Datum: shaft axis, x = 0 at the middle of the volute, x positive toward the motor; mm.

- Job: give clean water about 27 m of head at 100 m³/h and 2,900 rpm. Shaft power must stay under 9.2 kW at every flow; that comes first.
- Shaft 24 across with an 8 × 7 key, 25 long, standing 3 proud. The hub is clamped between a washer at x = -12 and a spacer at x = 24.
- Two fixed wear rings, bore 100.4: x = -37 to -26 and x = 20 to 31.
- Room: radius 86; front wall sloping from x = -26 at radius 59 to x = -17 at the rim; rear wall at x = 20.
- Turns clockwise as seen from the motor. Torque 30 N m, 70 at motor breakdown. Axial thrust should stay near 600 N.
- 3,000 a year.

Power under 9.2 kW at any flow decides the vanes. Six backward-curved vanes leave at 21.5°, so the power peaks at an estimated 9.0 kW and then falls. That costs about 1 m: I expect 26 m at 100 m³/h.

The diameter is 160 mm and the outlet 20.4 mm wide, between a 4 mm rear shroud and a front one that thins from 4 mm to 3.6 mm at the rim. Closed passages need a core, so the wheel is sand cast in iron round a single one, then turned all over outside, broached and balanced.

A 100 mm neck on each side runs in the wear rings with 0.4 mm of play. The rear neck and six 6 mm holes through the back wall relieve the pressure behind the hub, which keeps the axial thrust down.

At 70 N m the key presses with 70 / 0.012 = 5.8 kN on 17 × 3 mm of hub, or 114 MPa, which iron bears in compression.

CAD program (build123d, mm):

```python
"""Impeller. Closed, with a neck on each side; its origin is the middle of its outlet."""

import math
from build123d import *

IMPELLER_D, IMPELLER_WIDE, SHROUD, EYE_D, NECK_D = 160, 20, 4, 90, 100
VANES, VANE_THICK, VANE_START_R, VANE_BLEND = 6, 4, 37, 2.2
VANE_ANGLES = (24, 21.5)  # at inlet and outlet; with so flat an outlet the power peaks under the motor's rating
SHROUD_CONE, NECK_BLEND, BALANCE_R, BALANCE_D = 3.5, 8, 31, 6
HUB_X, HUB_D = (-12, 24), 42
WEAR_LONG = 11
WEAR_X = (-37, 20)
IMPELLER_BORE = 24
KEY_WIDE = 8
KEY_IN_HUB = 3.3


def polar(radius, angle):
    """(y, z) of a place about the shaft."""
    return -radius * math.cos(math.radians(angle)), radius * math.sin(math.radians(angle))


def across(x):
    return Plane.YZ.offset(x)


def outline(points, plane=Plane.XY):
    """A face through corners (u, v) or (u, v, corner radius)."""
    turning = sum(a[0] * b[1] - a[1] * b[0] for a, b in zip(points, points[1:] + points[:1]))
    with BuildSketch(plane) as sketch:
        Polygon(*[p[:2] for p in (points if turning > 0 else points[::-1])], align=None)
        for p in points:
            if len(p) > 2:
                fillet(sketch.vertices().sort_by_distance((p[0], p[1], 0))[0], p[2])
    return sketch.sketch


def vane_section():
    """A backward-curved vane: the one arc that has both of its angles."""
    inner, outer = VANE_START_R, (IMPELLER_D - VANE_THICK) / 2 + 0.5
    first, last = [r * math.cos(math.radians(angle)) for r, angle in zip((inner, outer), VANE_ANGLES)]
    bend = (outer ** 2 - inner ** 2) / (2 * (last - first))
    centre = math.sqrt(inner ** 2 + bend ** 2 - 2 * bend * first)
    turn = {r: math.degrees(math.acos((r ** 2 + centre ** 2 - bend ** 2) / (2 * r * centre))) for r in (inner, (inner + outer) / 2, outer)}
    with BuildSketch() as vane:
        with BuildLine():
            camber = ThreePointArc(*[polar(r, turn[r] - turn[inner]) for r in turn])
        SlotArc(camber, VANE_THICK)
    return vane.sketch


def impeller_vanes():
    with BuildPart() as vanes:
        with BuildSketch(across(-IMPELLER_WIDE / 2 - 14)):
            with PolarLocations(0, VANES):
                add(vane_section())
        extrude(amount=IMPELLER_WIDE + 16)
    return vanes.part


def impeller_passages():
    """The room of the impeller's sand core."""
    half, tip = IMPELLER_WIDE / 2, IMPELLER_D / 2 + 4
    with BuildPart() as room:
        revolve(outline([(WEAR_X[0] - 1, 0), (WEAR_X[0] - 1, EYE_D / 2), (-half - 4, EYE_D / 2, 14), (-half, tip), (half, tip),
                         (half, HUB_D / 2, 20), (HUB_X[0], HUB_D / 2 - 1), (HUB_X[0], 0)]), Axis.X)
        add(impeller_vanes(), mode=Mode.SUBTRACT)
        fillet(room.edges(Select.NEW), VANE_BLEND)
    return room.part


side, tip, neck, rear = IMPELLER_WIDE / 2 + SHROUD, IMPELLER_D / 2, NECK_D / 2, WEAR_X[1] + WEAR_LONG - 1
with BuildPart() as impeller:
    revolve(outline([(WEAR_X[0], 0), (WEAR_X[0], neck - 0.5), (WEAR_X[0] + 0.5, neck), (-side - SHROUD_CONE, neck, NECK_BLEND), (-side, tip),
                     (side, tip), (side, neck, 3), (rear, neck), (rear, neck - 5), (side + 1, neck - 6, 3), (side + 1, HUB_D / 2 + 1, 3),
                     (HUB_X[1], HUB_D / 2), (HUB_X[1], 0)]), Axis.X)
    add(impeller_passages(), mode=Mode.SUBTRACT)
    with BuildSketch(across(HUB_X[0])):
        Circle(IMPELLER_BORE / 2)
        Rectangle(KEY_WIDE, IMPELLER_BORE / 2 + KEY_IN_HUB, align=(Align.CENTER, Align.MIN))
        with PolarLocations(BALANCE_R, VANES, 180 / VANES):
            Circle(BALANCE_D / 2)
    extrude(amount=HUB_X[1] - HUB_X[0], mode=Mode.SUBTRACT)

result = impeller.part
```
